The barrel of a water cannon tilts on two hollow trunnions. I need the fixed outer ring that carries one of them; it takes up to 2,000 N across the axis, from the jet's recoil and, briefly, the tilt gear. Drips may reach it. Two per unit, 600 a year.

Datum: ring axis, z = 0 at the face against the water bend, z outward.
- Trunnion: radius 27.8, with a groove for 28 plastic balls of 6 mm at pitch radius 28, z = −5.5. It can't be taken apart, so the balls must be loaded through our ring.
- Bend: flange radius 47.5, register bore radius 32 and 3 deep, four M6 screws at radius 41: 60, 120, 240 and 300 degrees.
- Steel plate, 6 thick, from z = −11 back, with a 70 mm bore that our ring must centre.
- Felt ring 56 × 62 × 4 at z = −24.5 to −20.5.

The balls need regreasing in service.

With drips about and a ball track to keep, I turn the ring from 304 and passivate it. At peak about 5 × 2,000 / 28 = 360 N across the axis falls on the worst ball; where it bears at the track's full 47 degrees, that presses it with 360 / cos 47° = 530 N.

The track's radius is 3.08 mm, slightly open to the 3 mm ball. Its centre is shifted 0.055 mm inward, so the balls bear at an angle and also hold the barrel sideways. A channel 2 mm wide behind them spreads the grease.

The flange is 11 mm thick, which puts the track at its middle. An 8 mm threaded hole at 90 degrees admits the balls and is then plugged; a nipple's thread sits at 180. Both fall between the screw holes.

A lip of radius 31.98 enters the bend's register. Behind the flange a sleeve of radius 34.98 centres the plate and runs on to z = −27 to house the felt. The bore clears the trunnion by 0.4 mm, so only balls and felt should touch. The felt's wall is 3 mm, so its groove's floor lies at radius 30.5, which leaves 2.7 mm from the trunnion and squeezes the felt by 10%. A floor at radius 31.2 would leave 3.4 mm, and the felt would lie loose and seal nothing.

The model, in OpenSCAD:

```openscad
// Tilt race ring.

$fn = 96;
eps = 0.01;

M6_TAP_DRILL = 5;
M6_CLEAR = 6.6;

SWIVEL_GAP = 0.2;  // only bearings and seals touch across a swivel
PORT_FLANGE_R = 47.5;
PORT_BOLT_R = 41;
PORT_BOLTS = [60, 120, 240, 300];
TILT_REGISTER = [32, 3];
TILT_BALL = 6;
TILT_RACE_R = 28;
TILT_PLUG = 8;
TILT_PLUG_ANGLE = 90;
TILT_NIPPLE_ANGLE = 180;
// a groove's radius over its ball's, and its centre toward the other groove: 0.05 of play, contact at 47 degrees
RACE_PLAY = 0.08;
RACE_SHIFT = 0.055;
TILT_RING_FLANGE = 11;
TILT_RING_LONG = 27;
TILT_RING_R = 35;
TILT_ROW = -5.5;
TILT_FELT = [30.5, -24.5, -20.5];  // the felt's wall of 3 is squeezed to 2.7
NIPPLE_THREAD = [7, 10];
GREASE_HOLE = 2.5;
GREASE_CHANNEL = [2, 0.5];
RING_WALL = 21;  // deeper than a tilt ring is thick

module ring_outline() {
    bore = TILT_RACE_R + SWIVEL_GAP;
    body = TILT_RING_R - 0.02;
    register = TILT_REGISTER[0] - 0.02;
    top = 2.5;
    polygon([
        [bore, -TILT_RING_LONG + 1], [bore + 1, -TILT_RING_LONG],
        [body - 0.8, -TILT_RING_LONG], [body, -TILT_RING_LONG + 0.8],
        [body, -TILT_RING_FLANGE],
        [PORT_FLANGE_R - 0.3, -TILT_RING_FLANGE], [PORT_FLANGE_R, -TILT_RING_FLANGE + 0.3],
        [PORT_FLANGE_R, -0.3], [PORT_FLANGE_R - 0.3, 0],
        [register, 0],
        [register, top - 0.5], [register - 0.5, top],
        [bore + 0.5, top], [bore, top - 0.5]
    ]);
}

module groove(r, start, end, to) {
    translate([to, start]) square([r - to, end - start]);
}

module outer_race(r, at, ball) {
    translate([r - RACE_SHIFT, at]) circle(ball / 2 + RACE_PLAY, $fn = 64);
    groove(r + ball / 2 + GREASE_CHANNEL[1], at - GREASE_CHANNEL[0] / 2, at + GREASE_CHANNEL[0] / 2, r);
}

module radial(r, angle, z) {
    rotate([0, 0, angle]) translate([r, 0, z]) rotate([0, 90, 0]) children();
}

// from the origin down
module hole(d, depth) {
    translate([0, 0, -depth]) cylinder(d = d, h = depth + eps);
}

module tapped(thread, drill, depth, drilled) {
    hole(thread, depth);
    hole(drill, drilled);
}

difference() {
    rotate_extrude($fn = 192) difference() {
        ring_outline();
        outer_race(TILT_RACE_R, TILT_ROW, TILT_BALL);
        groove(TILT_FELT[0], TILT_FELT[1], TILT_FELT[2], TILT_RACE_R);
    }
    for (a = PORT_BOLTS)
        rotate([0, 0, a]) translate([PORT_BOLT_R, 0, 0]) hole(M6_CLEAR, TILT_RING_FLANGE + eps);
    radial(PORT_FLANGE_R, TILT_PLUG_ANGLE, TILT_ROW) hole(TILT_PLUG, RING_WALL);
    radial(PORT_FLANGE_R, TILT_NIPPLE_ANGLE, TILT_ROW) {
        tapped(6, M6_TAP_DRILL, NIPPLE_THREAD[0], NIPPLE_THREAD[1]);
        hole(GREASE_HOLE, RING_WALL);
    }
}
```
